The foremost edge of a cart at hip height is a bare steel plate, 4 mm thick and 52 mm wide, under the joystick; people will brush against it, so it needs covering. From the stick's axis, the plate's front edge lies 39 mm ahead, an M5 screw comes up through the plate 20 mm ahead into a 10 mm deep thread in the joystick, and a 5 mm cable leaves the plate's underside 2 mm behind. At the very front the joystick's housing starts 20 mm above the plate's underside. Knocks come at walking pace, and 300 guards are needed a year.

Anything that hits people should be rounded and thick, so the guard puts a 17 mm deep nose in front of the steel edge. Its lower edges have an 8 mm radius, its upper ones 4 mm, and its corners in plan 9 mm. The nose rises to 16 mm above the plate's underside, just below the joystick's housing. A hip or a hand can scrape along the edges round the nose's two ends, above and below; as sharp right angles they would lack the 3 mm radius that they need. So both roundings run on round the ends, and the upper one also runs down their rear edges, beside the joystick. That sets the nose's depth: it leans away from the joystick and is 4 mm shallower at its top, where the 9 mm corner and the 4 mm rounding behind it take up 13 mm.

A 10 mm thick foot runs back under the plate and shares the joystick's front screw, so no extra hole is needed. That screw must be 16 mm long: past 4 mm of plastic and 4 mm of plate, 8 mm of it hold in the thread. The screw's head sinks into an 11 mm counterbore, 6 mm deep, where no hand can catch on it; 4 mm of plastic stays under the head. The plate's front edge bears against the nose and stops the guard from turning about its single screw.

A 10 mm wide notch, open to the rear, lets the guard slide on past the fitted cable. Printed PA12 is tough, and a shape with a step, a notch and a counterbore needs no mould at 300 a year.

CAD program (CadQuery, mm):

```python
"""Plate guard. A soft-edged nose round the front of the joystick plate; the origin lies on the plate's underside at the stick's axis."""

import cadquery as cq

CLEAR = {3: 3.4, 4: 4.5, 5: 5.5, 6: 6.6, 8: 9}  # clearance holes, ISO 273 medium
JOY_X = -128
JOY_PLATE_W = 52
JOY_PLATE_X = -167
JOY_SCREWS = (-20, 26)
JOY_CABLE_X = 2

nose = JOY_PLATE_X - JOY_X

# the nose above the foot; its rear face leans away from the joystick, from the plate's top edge up
bar = (
    cq.Workplane("XZ")
    .polyline([(nose - 17, 0), (nose + 1.25, 0), (nose - 3.75, 16), (nose - 17, 16)])
    .close()
    .extrude(JOY_PLATE_W / 2, both=True)
    .edges("|Z")
    .fillet(9)
    # All round the top, and down the rear edge of each end
    .edges()
    .filter(lambda e: e.Center().z > 15 or (e.Center().z > 1 and e.Center().x > nose - 2))
    .fillet(4)
    # the plate's front edge bears here
    .cut(cq.Workplane("YZ", origin=(nose, 0, 0)).rect(JOY_PLATE_W + 10, 40).extrude(10))
)

# for the joystick's lead
lead = cq.Workplane("XY").center(JOY_CABLE_X + 5, 0).slot2D(20, 10).extrude(-10)

guard = (
    cq.Workplane("XY", origin=(nose - 17, 0, -10))
    .box(63, JOY_PLATE_W, 10, centered=(False, True, False))
    .edges("|Z")
    .fillet(9)
    .faces("<Z")
    .edges()
    .fillet(8)
    .union(bar)
    .faces("<Z")
    .workplane(origin=(JOY_SCREWS[0], 0, -10))
    .cboreHole(CLEAR[5], 11, 6)
    .cut(lead)
)

result = guard
```
